Between the steel rotor shaft of a small quadcopter and its replaceable propeller sits a coupling. Heights are from the top of the loose steel ring on which it rests when the craft is parked.
- The shaft stands 6 mm up, with a 1.8 mm knurl. This part, once pressed on, must set the rotor's end play without a gauge.
- The propeller's socket is round, at least 4.45 mm wide, up to 6.8 mm. From there to 13 mm it is 4.4 mm wide with two flats 3.5 mm apart, narrowing by 0.6° a side.
- A 1.7 x 5 mm tapping screw holds the propeller. Its head seats at 14.2 mm, and it is undone whenever a propeller breaks.
- It passes on 8.6 mN m of torque and 0.6 N of upward pull.
- Yearly need: 120,000.

Acetal suits a part that must grip a knurl, take a screw repeatedly and keep its size in damp air. At this volume it is moulded, parted where the flats begin, with a core pin from each end.

The lower bore is 1.72 mm, a 0.08 mm press on the knurl, and exactly 6 mm deep. Its floor stops on the shaft's end, so the press operator pushes until it is solid and the end play is set. The upward pull rests on this grip alone, so it needs a pull test.

The top carries two flats 3.4 mm apart on a 4.3 mm round. Each flat is 2.6 mm wide, so the peak torque is a couple of 8.6 / 2.6 = 3.3 N, and the screw carries none of it. The screw's 1.35 mm pilot runs from 13 down to 8 mm, which leaves 2 mm of solid plastic above the shaft. A 0.3 mm chamfer leads the propeller on.

CAD program (build123d, mm):

```python
"""Adaptor."""

import math
from build123d import *

SLIGHT_DRAFT = 0.6
PROP_SCREW_L = 5
PROP_PILOT_D = 1.35
TOP_KNURL_D = 1.8
TOP_KNURL_L = 6
KNURL_GRIP = 0.08
LEAD_IN = 0.3
ADAPTOR_D, ADAPTOR_L, ADAPTOR_FLATS, ADAPTOR_ROUND_L = 4.3, 13, 3.4, 6.5


def post(d, start, end, draft=SLIGHT_DRAFT):
    """A round post or core pin along z, d across at its tip, z = start, and wider toward its root, z = end."""
    root = d / 2 + abs(end - start) * math.tan(math.radians(draft))
    low, high = (d / 2, root) if start < end else (root, d / 2)
    foot = Plane.XY.offset(min(start, end))
    return Solid.make_cone(low, high, abs(end - start), foot) if draft else Solid.make_cylinder(d / 2, abs(end - start), foot)


def drive_flats(play, low):
    """The adaptor's driving end, which begins at z = low: round, with two flats."""
    with BuildPart() as seat:
        with BuildSketch(Plane.XY.offset(low)):
            Circle((ADAPTOR_D + play) / 2)
            Rectangle(2 * ADAPTOR_D, ADAPTOR_FLATS + play, mode=Mode.INTERSECT)
        extrude(amount=ADAPTOR_L - ADAPTOR_ROUND_L, taper=SLIGHT_DRAFT)
    return seat.part


def bore(d, floor, mouth, lead_in=LEAD_IN):
    """A straight seat along z, with a lead-in at its mouth."""
    way = math.copysign(1, mouth - floor)
    with BuildPart() as seat:
        with BuildSketch(Plane.XZ):
            corners = [(0, floor), (d / 2, floor), (d / 2, mouth - way * lead_in), (d / 2 + lead_in * 0.6, mouth), (0, mouth)]
            Polygon(*corners[::int(way)], align=None)
        revolve(axis=Axis.Z)
    return seat.part


def adaptor_bores():
    """The screw's pilot, and the seat on whose floor the shaft's end stops, which sets the rotor's end play."""
    return bore(PROP_PILOT_D, ADAPTOR_L - PROP_SCREW_L, ADAPTOR_L), bore(TOP_KNURL_D - KNURL_GRIP, TOP_KNURL_L, 0, 0.15)


with BuildPart() as adaptor:
    add(post(ADAPTOR_D - 0.1, 0, ADAPTOR_ROUND_L))
    add(drive_flats(0, ADAPTOR_ROUND_L))
    chamfer(adaptor.edges().group_by(Axis.Z)[-1], LEAD_IN)
    add(list(adaptor_bores()), mode=Mode.SUBTRACT)

result = adaptor.part
```
